- Guards the gap that a robot's deck opens when it rises 60 mm (62 at the hard stop). Two alike halves, left and right, ride with the deck.
- Datum: floor and robot's centre, deck lowered.
- Fixed hood inside: faces at x = ±237.5, y = ±200, top at z = 216.5.
- Fixed upstands outside the ends: inner faces at y = ±208.5, tops at z = 184. The guard must stay behind them over the whole stroke.
- Skirts at the sides end at z = 130.5, x = ±240.
- Deck: underside z = 241, but 237 from x = ±232 outward, where the rim has a shelf; below that, rim inside x = ±244. Rails cross the ends at x = 120 to 160, z = 221 to 241. Cross tubes have faces at y = ±205, with M4 threads at x = ±25 and ±100, z = 231.
- Motor drivers behind the side walls at y = ±135 reach up to z = 151 and need air. It leaves above them through the walls' upright slots: seven at each place, 4 × 24 mm, 10 mm apart, their middles at z = 176. The lowered guard must leave these open.
- 600 a year.

The sheet must move between fixed parts without touching, and still lap them at the top. It runs 3.5 mm outside the hood and 3.5 mm inside the upstands, which leaves 1.5 mm for the sheet itself.

The side reaches down to z = 145. At the hard stop that edge is at 207, still 9.5 mm below the hood's top. The ends face lower upstands, so they go down as tongues to z = 119. Raised 62 mm they stand at 181, 3 mm below the upstand's edge.

Each half is a U with two bends, which a press brake can fold. The halves meet at the centre line with a 0.5 mm gap. Notches 50 mm wide pass the rails, and 4.5 mm holes meet the threads in the cross tubes.

Fourteen slots of 4 × 24 mm let the drivers' air out and are too narrow for a finger. The lift carries this weight each time, so I choose 5052 aluminium, laser cut, folded and powder coated.

The model, in CadQuery:

```python
"""Deck shroud. One half of the apron that rides round the hood, so that the deck opens no gap over it for a finger.
Its ends reach down as tongues, whose edges stay behind the roofs' upstands over the whole stroke."""

import cadquery as cq

DECK_W = 500
HEIGHT = 245
DECK_T = 4
DECK_Z = HEIGHT - DECK_T
RAIL_W = 40
RAIL_H = 20
RAIL_R = 4
SKIN, SEAM = 1.5, 0.5
BODY_X = 240
COVER_PLAY = 1  # a side, between the covers and the frame
HOOD_Y = 200
SHROUD_GAP, SHROUD_Z, SHROUD_FIX_X = 3.5, (145, 236.5), (25, 100)  # raised, its sides still lap the hood by 9.5
TONGUE_X = 235
TONGUE_Z = 119
SHROUD_Y = HOOD_Y + SHROUD_GAP
COVER_Y = SHROUD_Y + SKIN + SHROUD_GAP
VENT_Z, VENT_PITCH, VENTS = 176, 10, 7
FRAME_X = BODY_X - SKIN - COVER_PLAY
POST_X = 140
RAIL_Z = DECK_Z - RAIL_H
DRIVER_Y = 135
CLEAR = {3: 3.4, 4: 4.5, 5: 5.5, 6: 6.6, 8: 9}  # ISO 273, medium


def pair(x, y=0):
    return [(-x, y), (x, y)]


def vents():
    """Air outlets over the drivers, too narrow for a finger."""
    spots = [(y + (i - (VENTS - 1) / 2) * VENT_PITCH, z) for y, z in pair(DRIVER_Y, VENT_Z) for i in range(VENTS)]
    return cq.Workplane("YZ").pushPoints(spots).slot2D(24, 4, 90).extrude(DECK_W, both=True)


x, y = FRAME_X + SHROUD_GAP + SKIN, SHROUD_Y + SKIN  # outer faces

# the side ends above the skirts
outline = (
    cq.Workplane("XZ")
    .polyline([(0, TONGUE_Z), (TONGUE_X, TONGUE_Z), (TONGUE_X, SHROUD_Z[0]), (DECK_W, SHROUD_Z[0]), (DECK_W, HEIGHT), (0, HEIGHT)])
    .close()
    .extrude(COVER_Y, both=True)
    .edges("|Y").filter(lambda e: abs(e.Center().x - TONGUE_X) < 0.01).fillet(3)
)

rail_notches = (
    cq.Workplane("XZ")
    .center(POST_X, RAIL_Z + RAIL_H)
    .rect(RAIL_W + 10, 2 * RAIL_H + 6)
    .extrude(COVER_Y, both=True)
    .edges("|Y").fillet(RAIL_R)
)

fixings = (
    cq.Workplane("XZ")
    .pushPoints([(fix_x, RAIL_Z + RAIL_H / 2) for fix_x in SHROUD_FIX_X])
    .circle(CLEAR[4] / 2)
    .extrude(COVER_Y, both=True)
)

shroud = (
    cq.Workplane("XY", origin=(SEAM / 2, 0, TONGUE_Z))
    .box(x - SEAM / 2, 2 * y, SHROUD_Z[1] - TONGUE_Z, centered=(False, True, False))
    .edges("|Z and >X").fillet(2 * SKIN)
    .faces("<X or <Z or >Z").shell(-SKIN)
    .intersect(outline)
    .cut(rail_notches)
    .cut(fixings)
    .cut(vents())
)

result = shroud
```
